This is the left half of a small indoor walking toy's inner frame, split at y = 0; places are (x, z) in mm, y outward. It carries a motor at (1, 55.5), 20 mm round with flats 15 mm apart along x, front face at y 10.2, its 6.3 mm pinion running out through the wall on a hub that ends at y 20.7; 2 mm gear pins to y 17 at (13.5, 55.5) and (23.5, 48), whose 20.7 mm gears end at y 14.8 and 10.8; a crank journal at (31, 38) from y 11, 6.9 mm as moulded and 7 mm once pressed on its shaft, with a 12.6 mm disc from y 14.2 to 16.7; 3 mm legs at y 20.5 with a 6.2 mm upright slot at (31, 49) and a 6.2 mm hole at (-32, 38); and an AA cell along x at y 7.4, z 33.8, between 6 mm wide leaf contacts that hang on the bay's end walls, over a door at z 25 that hooks in by a 7 mm wide tongue at x -44 and is held by an M2 screw and nut at x 16.4, y 0. Links pass from y 16.85, the outer shell has 4.15 mm sockets at (-14, 33) and (10, 63.5), a leg may push up with 40 N, and 100,000 are needed a year.

The gear centres must hold to one another, so motor seat, pin holes and crank bearing all sit in one ABS injection moulding. It parts at y = 0 and has 0.6 degrees of draft on its 1.5 mm walls.

Six ribs cradle the motor, and steps in them at y 10.3 stop its front face. The gear pins end in blind holes. The journal runs in a 7.1 mm hole, and the disc turns in a well sunk into the outer face, which lets the links pass close by.

The leg posts are moulded on, 6 mm thick with 8 mm collars at the root. A 40 N push at y 20.5 acts 4 mm from the wall: 160 N mm / 50 mm³ = 3.2 MPa. The posts end at y 22.2 with pilot holes for a screw that keeps the leg on.

Three lugs outside the gear room and the cell bay take 2.2 mm screws to the other half. Two 4 mm pegs fit the shell's sockets.

The model, in build123d:

```python
"""Left chassis."""

import functools
import math
from build123d import *

BELLY = 25
PINION_TIP = 6.3
WHEEL_TIP = 20.7
FINE_PLAY = 0.1  # in the bearings that set the gears' centres
CRANK, SECOND, FIRST, MOTOR = (31, 38), (23.5, 48), (13.5, 55.5), (1, 55.5)  # 12.5 apart
MOTOR_D = 20
MOTOR_FLATS = 15
MOTOR_FRONT = 10.2
MOTOR_TAB = (3.2, 7.3)
CRADLE = (4.8, 8.2)  # the outer ribs and their tips, from the motor's axis
HUB_STAND = 0.3
FIRST_Y, SECOND_Y = (7.5, 12.4, 14.5), (0.8, 8, 10.5)  # pinion from, wheel from, wheel to
GATE_CIRCLE, GATE_GROOVE = 10, (2.4, 0.4)  # the first gear's pin gates, and the width and depth of a groove in the wall that clears their marks
PIN_D = 2
PIN_Y = (-3, 17)
DISC_D, DISC_Y, DISC_HUB, DISC_HUB_Y = 12.6, (14.2, 16.7), 7, 11
LEVER = 11
FRONT_HIP, REAR_HIP = (CRANK[0], CRANK[1] + LEVER), (-32, CRANK[1])
RAIL_Y = 17.55
FRONT_SLOT = (19.8, 42)
REAR_SLOT = (-42.4, -21.8)
POST_D, POST_COLLAR, POST_END, PLAY = 6, 8, 22.2, 0.2
LINK_Y = 16.85
LINK_THICK = 2
CHASSIS_HALF, CHASSIS_WALL, CHASSIS_DRAFT = 16.5, 1.5, 0.6
DOOR_TOP, BAY_TOP = BELLY + 1.5, 41.7
BAY_X = (-44, 11.35)  # two AA cells (IEC LR6, 14.5 x 50.5) between leaf contacts
CHASSIS_OUTLINE = [(-45.5, BELLY), (BAY_X[0], BELLY), (BAY_X[0], DOOR_TOP), (22, DOOR_TOP), (22, BELLY), (36, BELLY), (43.8, 33), (43.8, 43), (31.5, 58.2), (18.5, 68.3), (-8.2, 68.3), (-8.2, 43.2), (-45.5, 43.2)]
GEAR_ROOM = [(12.7, 31.4), (20.6, 31.4), (23.6, 26.5), (35.4, 26.5), (42.3, 33.6), (42.3, 42.5), (30.4, 57.1), (18, 66.8), (-6.7, 66.8), (-6.7, 43.2), (12.7, 43.2)]
CHASSIS_LUGS = [((43.3, 29), 136), ((35.5, 57), 219), ((-30, 46.2), 270)]  # place, and the way to the wall
PEGS, PEG_D, PEG_LENGTH = [(-14, 33), (10, 63.5)], 4, 4
CELL_Y = 7.4
CONTACT_WIDTH = 6
CONTACT_X = (-44.79, 12.14)
CONTACT_Z, MINUS_Z, WINDOW = 39.9, 41.3, (-0.55, 0.65)
NUT_AT, NUT_AF, NUT_THICK, WASHER_D, WASHER_THICK = (16.4, 28.6), 4, 1.6, 4.5, 0.5
TONGUE_WIDTH, TONGUE_THICK, TONGUE_REACH = 7, 1.25, 1.4
LEAD_CLIP_X = (-41.5, -40)
LEAD_SLOT = 1.1
DRAFT = 1
PIN_DRAFT = 0.6
SCREW_D, SCREW_LENGTH, PILOT, BOSS_D, TUBE_D, SPIGOT, SCREW_SEAT = 2.2, 8, 1.85, 4.8, 7.2, 1.2, 3
LEG_SCREW_LENGTH = 5
SEAT = dict(align=(Align.CENTER, Align.CENTER, Align.MIN))
CUT, ALL = Mode.SUBTRACT, Mode.INTERSECT


def sin(degrees):
    return math.sin(math.radians(degrees))


def cos(degrees):
    return math.cos(math.radians(degrees))


def tan(degrees):
    return math.tan(math.radians(degrees))


def rod(at, d, y0, y1, draft=0):
    """A round pin or hole along y at (x, z), d across at y0; it narrows toward y1 by the draft."""
    plane, length = Plane((at[0], y0, at[1]), x_dir=(0.6, 0, 0.8), z_dir=(0, y1 - y0, 0)), abs(y1 - y0)
    return Solid.make_cone(d / 2, d / 2 - length * tan(draft), length, plane) if draft else Solid.make_cylinder(d / 2, length, plane)


def slab(points, y0, y1, draft=0):
    """A side outline drawn out from y0 to y1; it narrows on the way by the draft."""
    with BuildPart() as part:
        face = Face(Wire.make_polygon([(x, y0, z) for x, z in points]))
        extrude(face if face.normal_at().Y * (y1 - y0) > 0 else -face, abs(y1 - y0), taper=draft)
    return part.part


def corners(x0, x1, z0, z1):
    return [(x0, z0), (x1, z0), (x1, z1), (x0, z1)]


def rib(x0, x1, z0, z1, y0, y1):
    """A rib that has these sizes at its free edge, y0, and thickens toward the wall at y1."""
    more = (y1 - y0) * tan(PIN_DRAFT)
    return slab(corners(x0 - more, x1 + more, z0 - more, z1 + more), y1, y0, PIN_DRAFT)


def level(z):
    return Plane.XY.offset(z)


def left_side():
    return Solid.make_box(400, 100, 400, Plane((-200, 0, -200)))


def spigot(at):
    return rod(at, BOSS_D, 0, -SPIGOT, 4)


def post_holes_from_inside(at, left):
    """The pilot, or the spigot's seat and the screw's clearance hole."""
    if left:
        return [rod(at, PILOT, -SPIGOT, SCREW_LENGTH - SCREW_SEAT + 1.5, PIN_DRAFT)]
    return [rod(at, BOSS_D + 0.12, 0, SPIGOT, 2), rod(at, SCREW_D + 0.3, SPIGOT, SCREW_SEAT)]


def contact_heights(left):
    """Of this half's rear contact, and of the other half's."""
    return (CONTACT_Z, MINUS_Z) if left else (MINUS_Z, CONTACT_Z)


def contact_window(x, z):
    return slab(corners(x - 1.7, x + 1.7, z + WINDOW[0], z + WINDOW[1]), 0, CELL_Y + CONTACT_WIDTH / 2 + 0.2, CHASSIS_DRAFT)


def cell_bay():
    return slab(corners(*BAY_X, DOOR_TOP - 1.4, BAY_TOP), 0, CHASSIS_HALF - CHASSIS_WALL, CHASSIS_DRAFT)


@functools.cache
def chassis_outside(left):
    lug_top = SCREW_LENGTH - SCREW_SEAT + 2.7 if left else SCREW_SEAT
    with BuildPart() as part:
        add(slab(CHASSIS_OUTLINE, 0, CHASSIS_HALF, CHASSIS_DRAFT))
        add(slab(corners(BAY_X[0] - 3.2, BAY_X[0] - 0.5, BELLY, DOOR_TOP + 2.9), 0, TONGUE_WIDTH / 2 + 1.8, CHASSIS_DRAFT))  # hood over the door's tongue
        z = contact_heights(left)[1]
        add(slab(corners(BAY_X[0] - 1.4, BAY_X[0] - 0.1, z + WINDOW[0] + 0.1, z + WINDOW[1] - 0.1), 0, 0.2 + CONTACT_WIDTH / 2 - CELL_Y, CHASSIS_DRAFT))
        for at, way in CHASSIS_LUGS:
            add(rod(at, BOSS_D + 0.2 if left else TUBE_D, 0, lug_top, PIN_DRAFT))
            add(slab([(at[0] + r * cos(way) - s * sin(way), at[1] + r * sin(way) + s * cos(way)) for r, s in corners(0, 3.5, -2, 2)], 0, lug_top, PIN_DRAFT))
            if left:
                add(spigot(at))
        add([rod(at, PEG_D, CHASSIS_HALF, CHASSIS_HALF + PEG_LENGTH, 1.5) for at in PEGS])
        add([rod(at, POST_D + 0.08, CHASSIS_HALF - 0.5, POST_END, PIN_DRAFT) for at in (FRONT_HIP, REAR_HIP)])
        # collars at the posts' roots; the front one sits high, to let the link's eye pass
        add([rod(at, POST_COLLAR, CHASSIS_HALF - 0.5, LINK_Y + LINK_THICK, DRAFT) for at in ((FRONT_HIP[0], FRONT_HIP[1] + 0.8), REAR_HIP)])
        # rails beside the outer shell's openings for the legs, for a leg that is pushed sideways to lean on; the front one runs right across, and shuts the corner under the gear room
        add(slab(corners(REAR_SLOT[0] + 0.5, REAR_SLOT[1] - 0.5, DOOR_TOP + 0.3, DOOR_TOP + 1.8), CHASSIS_HALF - 0.5, RAIL_Y, DRAFT))
        add(slab(corners(CHASSIS_OUTLINE[4][0], FRONT_SLOT[1] - 0.1, BELLY, DOOR_TOP + 0.2), 0, RAIL_Y, CHASSIS_DRAFT))
        # a hook over the bay keeps the cell's lead off the moving rod that drives the toy's tail
        roof = BAY_TOP + CHASSIS_WALL
        add(slab(corners(*LEAD_CLIP_X, roof - 0.5, roof + LEAD_SLOT + 0.5), 0, 1.5, PIN_DRAFT))
        add(slab(corners(*LEAD_CLIP_X, roof + LEAD_SLOT, roof + LEAD_SLOT + 1.3), 0, 5, PIN_DRAFT))
        add([rod(at, PILOT, POST_END, POST_END - LEG_SCREW_LENGTH - 0.6, PIN_DRAFT) for at in (FRONT_HIP, REAR_HIP)], mode=CUT)
        add(rod(CRANK, DISC_D + 0.8, CHASSIS_HALF, DISC_Y[0] - PLAY, DRAFT), mode=CUT)  # well for the crank disc
        add(slab(corners(NUT_AT[0] - 2.1, NUT_AT[0] + 2.1, NUT_AT[1] - 0.5, NUT_AT[1] + 1.3), CHASSIS_HALF, 4, PIN_DRAFT), mode=CUT)  # cores out the nut's block
        if left:
            add([rod(at, 4.6, CHASSIS_HALF, PIN_Y[1] + 1.5, DRAFT) for at in (FIRST, SECOND)])
        else:
            add([rod(at, 2.2, 1.5 - PIN_Y[0], CHASSIS_HALF, -PIN_DRAFT) for at in (FIRST, SECOND)], mode=CUT)
    return part.part


@functools.cache
def chassis_inside(left):
    inner, (mx, mz), can = CHASSIS_HALF - CHASSIS_WALL, MOTOR, MOTOR_D / 2 + 0.05
    with BuildPart() as room:
        add(slab(GEAR_ROOM, 0, inner, CHASSIS_DRAFT))
        add(rod(CRANK, DISC_D + 3.6, DISC_Y[0] - PLAY - CHASSIS_WALL, CHASSIS_HALF, -DRAFT), mode=CUT)
        add(rod(CRANK, DISC_HUB + 3, DISC_HUB_Y + 0.3, inner - 1, -DRAFT), mode=CUT)  # crank bearing
        (hx, hz), foot = FRONT_HIP, DISC_Y[0] - PLAY - CHASSIS_WALL + 0.2  # ribs behind the front hip post
        add([rib(hx - 0.6, hx + 0.6, hz - 4, hz + 9, foot, inner), rib(hx - 4.4, hx + 9, hz - 0.6, hz + 0.6, foot, inner)], mode=CUT)
        if left:
            # six ribs cradle the can next to the pinion, and their steps stop its front face
            cradle = [rib(mx + x - 0.55, mx + x + 0.55, *sorted((mz + way * CRADLE[1], mz + way * (can + 3))), 0.5, inner) for x in (-CRADLE[0], 0, CRADLE[0]) for way in (-1, 1)]
            seat = rod(MOTOR, MOTOR_D + 0.06, MOTOR_FRONT + 0.1, 0, -PIN_DRAFT) + rod(MOTOR, MOTOR_D + 0.2, 1.5, 0, -20)
            add([piece - seat for piece in cradle], mode=CUT)
            faces = {at: y[2] + HUB_STAND + PLAY for at, y in ((FIRST, FIRST_Y), (SECOND, SECOND_Y))}
            add(rod(SECOND, 5, faces[SECOND], inner, -DRAFT) - rod(FIRST, WHEEL_TIP + 0.7, inner, 0, -DRAFT), mode=CUT)  # a boss beside the first wheel
            add([rod(at, PIN_D + 0.8, y - 0.05, y + 0.5, 40) for at, y in faces.items()])
            add([rod(at, PIN_D + 0.05, y - 0.1, PIN_Y[1] + 0.3) for at, y in faces.items()])
            add(rod(FIRST, GATE_CIRCLE + GATE_GROOVE[0], inner - 0.1, inner + GATE_GROOVE[1], DRAFT) - rod(FIRST, GATE_CIRCLE - GATE_GROOVE[0], CHASSIS_HALF, inner - 1, DRAFT))
            add(rod(MOTOR, PINION_TIP + 1.2, inner - 1, CHASSIS_HALF + 1, 2.5))
        else:
            for z0, z1 in ((mz + can + 0.15, mz + can + 3), (mz - can - 3, mz - can - 0.15)):  # ribs over, under and beside the motor lead it to its rear seat
                add(rib(mx - 0.6, mx + 0.6, z0, z1, 0.5, inner), mode=CUT)
            add(rib(mx + MOTOR_FLATS / 2 + 0.22, mx + MOTOR_FLATS / 2 + 1.3, mz - can - 3, mz + can + 3, 0.5, inner), mode=CUT)
            add([rod(at, 4.6, 0.1, inner, -PIN_DRAFT) for at in (FIRST, SECOND)], mode=CUT)
            add([rod(at, PIN_D + 0.05, 0, 0.3 - PIN_Y[0]) for at in (FIRST, SECOND)])
            add([rod(at, PIN_D + 0.8, 0, 0.5, 40) for at in (FIRST, SECOND)])
            add(rod(MOTOR, 10.35, inner - 1, CHASSIS_HALF + 1, 2.5))
            add([rod((mx + way * MOTOR_TAB[0], mz + MOTOR_TAB[1]), 2.8, inner - 1, CHASSIS_HALF + 1, 2.5) for way in (-1, 1)])
        add(rod(CRANK, DISC_HUB + FINE_PLAY, DISC_HUB_Y, DISC_Y[0]))
        # cell bay, with a window in each end wall for the contacts, and the pockets for the door's tongue and washer
        add([cell_bay(), contact_window(CONTACT_X[0], contact_heights(left)[0]), contact_window(CONTACT_X[1], CONTACT_Z)])
        add(slab(corners(BAY_X[0] - 1.7, BAY_X[0] + 1, DOOR_TOP - 0.1, DOOR_TOP + TONGUE_THICK + 0.15), 0, TONGUE_WIDTH / 2 + 0.2, CHASSIS_DRAFT))
        add(slab(corners(NUT_AT[0] - WASHER_D / 2 - 0.3, NUT_AT[0] + WASHER_D / 2 + TONGUE_REACH + 0.5, BELLY, DOOR_TOP + WASHER_THICK + 0.03), 0, WASHER_D / 2 + 0.3, CHASSIS_DRAFT))
        # trap of the door's nut (ISO 4032 M2) and way for its screw
        with BuildSketch(level(NUT_AT[1] - 0.1)):
            with Locations((NUT_AT[0], 0)):
                RegularPolygon(NUT_AF / 2 + 0.05, 6, major_radius=False, rotation=30)
        extrude(amount=NUT_THICK + 0.2)
        with Locations((NUT_AT[0], 0, BELLY)):
            Cylinder(1.15, 8, **SEAT)
        add(left_side(), mode=ALL)
        add([hole for at, _ in CHASSIS_LUGS for hole in post_holes_from_inside(at, left)])
    return room.part


outside = chassis_outside
inside = chassis_inside
left = True

with BuildPart() as half:
    add(outside(left))
    add(inside(left), mode=CUT)
    if not left:
        mirror(about=Plane.XZ, mode=Mode.REPLACE)

result = half.part
```
